All the devices in a solar combiner box snap onto one rail, and I'd like you to design it. They have feet for the 35 x 7.5 mm top-hat section of EN 60715, 1 mm thick.

Measure x from the middle of the box, to the right. The row of devices runs from x -109.6 to 93. At the rail's depth the box's side walls are at x ±110.4. The rail lies flat on a plastic panel and is held at x ±75, on its centreline, by two 4.2 mm tapping screws. Their heads are 8 mm across and 3.5 mm high, and they must not touch the devices above. At the right end an end stop clamps itself by an M3 screw, whose tip presses on the rail's floor at x 89.5, 6 mm above the centreline.

The devices weigh about 1 kg together. The box is sealed, but damp air can get in while it is open. 20,000 a year.

The device feet settle the section: 35 mm wide, 7.5 mm high, 1 mm thick, with a 27 mm trough. What is left to choose is length, holes and make.

The row of devices is about 203 mm long. I make the rail 215 mm and set its middle at x -1.5, so it runs from -109 to 106. That leaves 1.4 mm to the left wall and 13 mm of spare rail past the end stop.

Eight slots, 15 x 5.3 mm, lie along the floor at a pitch of 25 mm. Two of them fall over the fixing points with room to shift sideways. The 8 mm heads bear on both edges of a slot and stay inside the trough, which is 6.5 mm deep. The end stop's screw lands 2.2 mm clear of the nearest slot edge, on solid steel.

One constant section in mild steel suits roll forming from strip that is slotted first. Zinc plating protects it from damp.

CAD program (CadQuery, mm):

```python
"""Rail. x runs to the right from the rail's own middle, which lies at x -1.5 in the box; y is up from the centreline, z out from the panel."""

import cadquery as cq

RAIL_W, RAIL_H, RAIL_T, RAIL_TROUGH, RAIL_R = 35, 7.5, 1, 27, 0.8  # EN 60715 top-hat rail
RAIL_L = 215
SLOT_L, SLOT_W, SLOTS = 15, 5.3, [98 - 25 * i for i in range(8)]


def rail_section():
    """The corners of the rail's section, before bending radii."""
    half = [
        (RAIL_TROUGH / 2, 0),
        (RAIL_TROUGH / 2, RAIL_H - RAIL_T),
        (RAIL_W / 2, RAIL_H - RAIL_T),
        (RAIL_W / 2, RAIL_H),
        (RAIL_TROUGH / 2 - RAIL_T, RAIL_H),
        (RAIL_TROUGH / 2 - RAIL_T, RAIL_T),
    ]
    return half + [(-y, z) for y, z in half[::-1]]


def is_bend(edge):
    return abs(edge.Center().y) < RAIL_TROUGH / 2 + RAIL_T / 2


def is_inside(edge):
    return RAIL_T / 2 < edge.Center().z < RAIL_H - RAIL_T / 2


rail = cq.Workplane("YZ").polyline(rail_section()).close().extrude(RAIL_L / 2, both=True)
rail = rail.edges("|X").filter(lambda e: is_bend(e) and is_inside(e)).fillet(RAIL_R)
rail = rail.edges("|X").filter(lambda e: is_bend(e) and not is_inside(e)).fillet(RAIL_R + RAIL_T)

slots = (
    cq.Workplane("XY")
    .pushPoints([(x, 0) for x in SLOTS])
    .slot2D(SLOT_L, SLOT_W)
    .extrude(RAIL_T)
)

result = rail.cut(slots)
```
